Lab staff plug a charger into the side of a mobile robot, low down and often without looking. The socket needs a frame that shows where it is and takes the knocks of a badly aimed plug.

- The socket's mouth, 70 × 20 mm, lies flush in a 3 mm painted aluminium skirt.
- The socket's body sits behind the skirt and has two M5 threads, 8 mm deep, 52 mm left and right of the mouth's middle. It has no other fixing.
- The plug's grip may be up to 85 × 40 mm and must reach the skirt.
- The skirt ends 40 mm below the mouth's middle.
- Shoes and trolleys brush past, so it should stand out no more than 8 mm, screws included.
- 20 a year.

The frame has two jobs: it guards the mouth, and it clamps the socket, which hangs on the same two screws. A flat ring of 4 mm 6061 does both. The laser cuts it in one go, and left bare it shows up against the painted skirt.

Outside it measures 115 × 70 mm, which keeps its lower edge 5 mm above the skirt's. The window is 93 × 48 mm, so a grip of 85 × 40 mm passes with 4 mm to spare all round. That leaves a rim 11 mm wide, with the two 5.5 mm holes in the middle of its short sides, right over the socket's threads.

An M5 × 12 button-head screw passes 4 mm of frame and 3 mm of skirt and holds 5 mm deep in the socket. Its head is 2.75 mm high, so frame and screw stand out 6.75 mm; a cap head, 5 mm high, would make that 9 mm, which is too much. All corners of the outline and the window are rounded to 3 mm for passing shoes and sleeves. The laser leaves the front edges sharp, just where a hand feels for the socket, so a chamfering tool then breaks them by 0.5 mm all round, outside and in the window. The rim keeps a flat 10 mm wide, on which the 9.5 mm screw heads still bear fully.

The model, in FreeCAD:

```python
"""Port bezel."""

import FreeCAD as App
import Part
from FreeCAD import Vector

PORT_BEZEL = (115, 70, 4)
PORT_RIM = 11
PORT_SCREWS = 104
METRIC = {2: (0.4,), 2.5: (0.45, 2.9, 4.5, 5.6, 4.7, 2), 3: (0.5, 3.4, 5.5, 6.72, 5.7, 2.5), 4: (0.7, 4.5, 7, 8.96, 7.6, 3), 5: (0.8, 5.5, 8.5, 11.2, 9.5, 4),
          6: (1, 6.6, 10, 13.44, 10.5, 5), 8: (1.25, 9, 13, 17.92, 14, 6), 12: (1.75, 13, 18, 26.88, 21, 10), 16: (1.5,), 20: (1.5,), 22: (1.5,), 24: (1.5,)}
SIDES = (-1, 1)


def rounded_box(wide, high, thick, radius):
    box = Part.makeBox(wide, high, thick, Vector(-wide / 2, -high / 2, 0))
    uprights = [e for e in box.Edges if abs(e.CenterOfMass.z - thick / 2) < 1e-4]
    return box.makeFillet(radius, uprights)


BEZEL_BOLTS = [Part.makeCylinder(METRIC[5][1] / 2, PORT_BEZEL[2], Vector(s * PORT_SCREWS / 2, 0, 0)) for s in SIDES]

wide, high, thick = PORT_BEZEL
bezel = rounded_box(wide, high, thick, 3)
bezel = bezel.cut(rounded_box(wide - 2 * PORT_RIM, high - 2 * PORT_RIM, thick, 3))
front = [e for e in bezel.Edges if abs(e.CenterOfMass.z - thick) < 1e-4]
bezel = bezel.makeChamfer(0.5, front)  # front edges, where a hand feels for the socket
bezel = bezel.cut(BEZEL_BOLTS)

result = bezel
Part.show(result)
```
